When a gantry's ram rises too far, a fixed inductive switch must see a target on the ram and stop the drive.

- The switch is 12 mm across and has a rated range of 4 mm. Its face stands 7 mm from the ram's side.
- It looks at a vertical track. The ram's flat face ends 8 mm to one side of that line, and another switch's target begins 15 mm to the other side.
- The switch must come on when a point 295 mm above the ram tube's lower end reaches it. From there it moves down the ram.
- It must stay on for the 25 mm to the buffer, and for 30 mm more while the buffer gives.
- The ram moves at 0.5 m/s, in a dry hall.
- Twelve a year.

The switch needs steel within 4 mm, but the bare ram is steel too, at 7 mm. A strip 5 mm thick brings the target to 2 mm and leaves the ram itself safely out of range.

The strip is 16 mm wide, which gives the 12 mm switch 2 mm to spare on each side. It just fills the 8 mm up to the edge of the flat and stays 7 mm away from the neighbouring target.

Its length is 60 mm: 25 mm to the buffer, 30 mm for the buffer's stroke and 5 mm over. The upper end is the one that trips the switch, so that end is set at 295 mm when the strip is welded on.

It is a plain piece of bright S235 flat bar, sawn off. Mild steel gives the switch its full range, and bar stock already has the right section.

CAD program (FreeCAD, mm):

```python
"""Z short cam, lying along X with its welded face on z = 0.

The heights below are from the floor, with the ram at zero lift. The ram tube's
lower end is then at 1485, so the strip's upper end, 1780, is 295 above it.
"""

import FreeCAD as App
import Part
from FreeCAD import Vector

BOTH = (-1, 1)
Z_SENSOR_Z = 1990
Z_SENSOR_AT = 50
Z_CAM = (16, 5)
Z_SENSOR_LOW, Z_SENSOR_HIGH = (Z_SENSOR_Z + j * Z_SENSOR_AT for j in BOTH)
Z_UPPER_TRIP = 160
Z_SHORT_CAM = (1720, Z_SENSOR_LOW - Z_UPPER_TRIP)
length = Z_SHORT_CAM[1] - Z_SHORT_CAM[0]
width, thickness = Z_CAM

result = Part.makeBox(length, width, thickness, Vector(-length / 2, -width / 2, 0))
Part.show(result)
```
